This wheel returns the rubber drive belt of a small glass-climbing robot, and 100,000 are needed a year. It turns freely at about 50 rpm on a fixed 5 mm stainless axle, between housing walls 11.5 mm to either side of the belt's middle plane, and carries a T5 toothed belt, 18 mm wide, over 26 teeth. A loose flange ring closes one side at 9.25 mm from that plane, with a 34.2 mm spigot that reaches 2 mm into the wheel; the other side has nothing to guide the belt. The belt pulls with 35 N at rest and up to 70 N when the drive stalls, the glass pushes with about 25 N at right angles to that, and some damp gets in.

At a stall, belt and glass together load the bore with √(70² + 25²) = 74 N. Acetal runs on steel at this load without a separate bearing and doesn't mind damp. If only the 2 mm land in the middle of the bore carries, the pressure is 74 / (5 x 2) = 7.4 MPa. In normal running it is lower, and the sliding speed is just 13 mm/s.

The bore is 5.2 mm at that land and widens toward both ends, because two mould pins meet in its middle. The hub is 22.4 mm long and leaves 0.3 mm to each housing wall.

One flange, 42.4 mm across, is moulded on and guides the belt on the side opposite the loose ring. The toothed rim is 18.5 mm long for the 18 mm belt. It is hollow behind the teeth, with six ribs to the hub, which avoids a thick section. The open end also takes the loose flange's spigot.

CAD program (FreeCAD, mm):

```python
"""Idler."""

import math
import FreeCAD as App
import Part
from FreeCAD import Vector

RIB = 1.5
RIB_DRAFT, LEAD_IN = 0.6, 0.3
WHEEL_TEETH = 26
WHEEL_R = 20.3
WHEEL_GROOVE = (3.3, 1.9, 1.8)
IDLER_BORE = 5.2
FLANGE_R, FLANGE_T, FLANGE_Z, WHEEL_RIM_R, WHEEL_END = 21.2, 1.2, 9.25, 17.3, 11.2
IDLER_HUB_R = 4.4

ORIGIN, Z = Vector(0, 0, 0), Vector(0, 0, 1)


def lean(height, degrees):
    """How far a drafted wall moves in over that height."""
    return height * math.tan(math.radians(degrees))


def profile(points):
    """A closed outline through the points."""
    return Part.Face(Part.makePolygon(points + points[:1]))


def turned(points):
    """Revolves an outline of (radius, z) about Z."""
    return profile([Vector(r, 0, z) for r, z in points]).revolve(ORIGIN, Z, 360)


def waisted_bore(diameter, z0, z1):
    """A long running bore on the axis, cored from both ends: a short land in its middle, draft and a lead-in toward each end."""
    r, middle = diameter / 2, (z0 + z1) / 2
    end = r + lean((z1 - z0) / 2 - 1, RIB_DRAFT)
    return turned([(0, z0), (end + LEAD_IN, z0), (end, z0 + LEAD_IN), (r, middle - 1), (r, middle + 1), (end, z1 - LEAD_IN), (end + LEAD_IN, z1), (0, z1)])


def rib(start, end, z0, z1):
    """A rib along +x from start to end, RIB thick at its free edge."""
    top = RIB / 2
    root = top + lean(z1 - z0, RIB_DRAFT)
    section = profile([Vector(start, -root, z0), Vector(start, root, z0), Vector(start, top, z1), Vector(start, -top, z1)])
    return section.extrude(Vector(end - start, 0, 0))


def standing(diameter, z0, z1):
    """A round boss, such as the hub, that is diameter across at its top."""
    r = diameter / 2
    return Part.makeCone(r + lean(z1 - z0, RIB_DRAFT), r, z1 - z0, Vector(0, 0, z0))


def tooth(shape, radius, z0, z1):
    """A wheel's groove that points inward from the radius on +y and widens toward z1, with conical inner corners."""
    rim, bottom, depth = shape
    over = 0.3 * (rim - bottom) / depth
    points = [
        Vector(-(rim + over) / 2, radius + 0.3, z0),
        Vector(-bottom / 2, radius - depth, z0),
        Vector(bottom / 2, radius - depth, z0),
        Vector((rim + over) / 2, radius + 0.3, z0),
    ]
    up = Vector(0, 0, z1 - z0)
    grow = lean(z1 - z0, RIB_DRAFT)
    core = profile(points).extrude(up)

    # drafted walls
    pieces, angles = [], []
    for p, q in zip(points, points[1:]):
        along = q - p
        angle = math.atan2(-along.x, along.y)
        out = Vector(grow * math.cos(angle), grow * math.sin(angle), 0)
        pieces.append(profile([p, p + up, p + up + out]).extrude(along))
        angles.append(math.degrees(angle))

    # corners at the bottom of the groove
    for corner, a, b in zip(points[1:3], angles, angles[1:]):
        sector = Part.makeCone(0, grow, z1 - z0, corner, Z, (b - a) % 360)
        pieces.append(sector.rotated(corner, Z, a))
    return core.multiFuse(pieces)


def toothed_wheel(hub_r):
    """Flange, toothed rim, hub and ribs, still without the bore."""
    root = WHEEL_R + lean(FLANGE_Z, RIB_DRAFT)  # the drafted rim has the belt's radius in its middle
    rim = standing(2 * (root - lean(2 * FLANGE_Z, RIB_DRAFT)), -FLANGE_Z, FLANGE_Z)
    rim = rim.rotated(ORIGIN, Z, 90)  # the seam falls in a groove
    groove = tooth(WHEEL_GROOVE, root, -FLANGE_Z, FLANGE_Z)
    rim = rim.cut([groove.rotated(ORIGIN, Z, 360 * k / WHEEL_TEETH) for k in range(WHEEL_TEETH)])

    flange = Part.makeCylinder(FLANGE_R, FLANGE_T, Vector(0, 0, -FLANGE_Z - FLANGE_T))
    floor = -FLANGE_Z + 0.6
    depth = FLANGE_Z - floor
    cavity = Part.makeCone(WHEEL_RIM_R - lean(depth, RIB_DRAFT), WHEEL_RIM_R, depth, Vector(0, 0, floor))
    wheel = flange.fuse(rim).removeSplitter().cut(cavity)

    hub = standing(2 * hub_r, -FLANGE_Z, WHEEL_END)
    hub_end = Part.makeCylinder(hub_r, WHEEL_END - FLANGE_Z, Vector(0, 0, -WHEEL_END))
    spoke = rib(hub_r - 0.6, WHEEL_RIM_R + 0.5, -FLANGE_Z, FLANGE_Z - 2.5)
    ribs = [spoke.rotated(ORIGIN, Z, 60 * k) for k in range(6)]
    return wheel.multiFuse([hub, hub_end] + ribs).removeSplitter()


idler = toothed_wheel(IDLER_HUB_R).cut(waisted_bore(IDLER_BORE, -WHEEL_END, WHEEL_END))

result = idler.removeSplitter()
Part.show(result)
```
